- Holds the cathode under a vacuum chamber's lid and brings it its current: peaks of 850 V, up to 120 mA in a fault.
- Datum (mm): the stud's axis, underside of the PTFE insulator at z 0, up positive. Vacuum below, air above.
- Insulator: bore 5.2. An O-ring, 6 × 1.5, lies in a recess 9.2 across in its underside. This part must close that recess and squeeze the ring.
- Above: a stack of lid, bush, washer and spring ends at z 21.8. On it come an M5 nut (2.5), the lead's ring (0.8) and a second nut (2.5). An insulating cap begins at z 28.5.
- Below: the cathode's back, 1.9 thick with a 5.2 hole, starts at z −3. A steel pole piece, threaded M5 over 5.5, clamps it.
- Two 5 mm ceramic pins pass at x ±11.5.
- Clamping force 330 N.
- 200 a year.

The stud is bolt, seal and conductor at once. I turn it from hexagonal 304 stainless, which doesn't rust and needs no plating on the sealing face.

The hexagon, 3 mm thick, stands between insulator and cathode. Its upper face closes the O-ring's recess, and its flats hold the stud while the pole piece is tightened. At 15 mm across flats it measures 8.66 mm from axis to corner, and the ceramic pins begin at 9.0 mm. A 16 mm hexagon would reach 9.24 mm and hit them.

Upward the shank is 28 mm long: both nuts end at z 27.6, and the cap stays 0.5 mm clear. Only the last 9 mm, where the nuts run, is threaded. The clamping force gives 330 / 14.2 = 23 MPa in the M5 thread.

Downward the 7 mm end puts 5.1 mm of M5 into the pole piece. A relief 1.5 mm wide under the hexagon lies within the cathode's back, so the thread's run-out never stops the clamping. A 2 mm centre hole supports the long end in the lathe.

The model, in OpenSCAD:

```openscad
// Cathode stud.

$fn = 96;

STUD_D = 5;
STUD_FLATS = 15;
STUD_FLANGE_T = 3;
STUD_UP = 28;
STUD_DOWN = 7;
STUD_RELIEF = [3.8, 1.5];  // diameter and width of the thread relief
STUD_CENTRE = 2;           // centre hole

module hexagon(flats, height) {
    corner = flats / 2 / cos(30);
    bevel = (corner - flats / 2) * tan(30);
    land = flats / 2 - 0.1;
    intersection() {
        linear_extrude(height) circle(r = corner, $fn = 6);
        rotate_extrude() polygon([
            [0, 0],
            [land, 0],
            [corner + 0.1, bevel + 0.1],
            [corner + 0.1, height - bevel - 0.1],
            [land, height],
            [0, height]
        ]);
    }
}

// M5 at both ends; the hexagon's sealing face is z = 0
shank = STUD_D / 2;
root = STUD_RELIEF[0] / 2;
under = -STUD_FLANGE_T;
end = -STUD_FLANGE_T - STUD_DOWN;
relief = under - STUD_RELIEF[1];

union() {
    rotate_extrude() polygon([
        [0, end],
        [root, end],
        [shank, end + 0.6],
        [shank, relief],
        [root, relief],
        [root, under],
        [shank, under],
        [shank, STUD_UP - 0.6],
        [root, STUD_UP],
        [STUD_CENTRE / 2, STUD_UP],
        [0, STUD_UP - STUD_CENTRE * cos(30)]
    ]);
    translate([0, 0, under]) hexagon(STUD_FLATS, STUD_FLANGE_T);
}
```
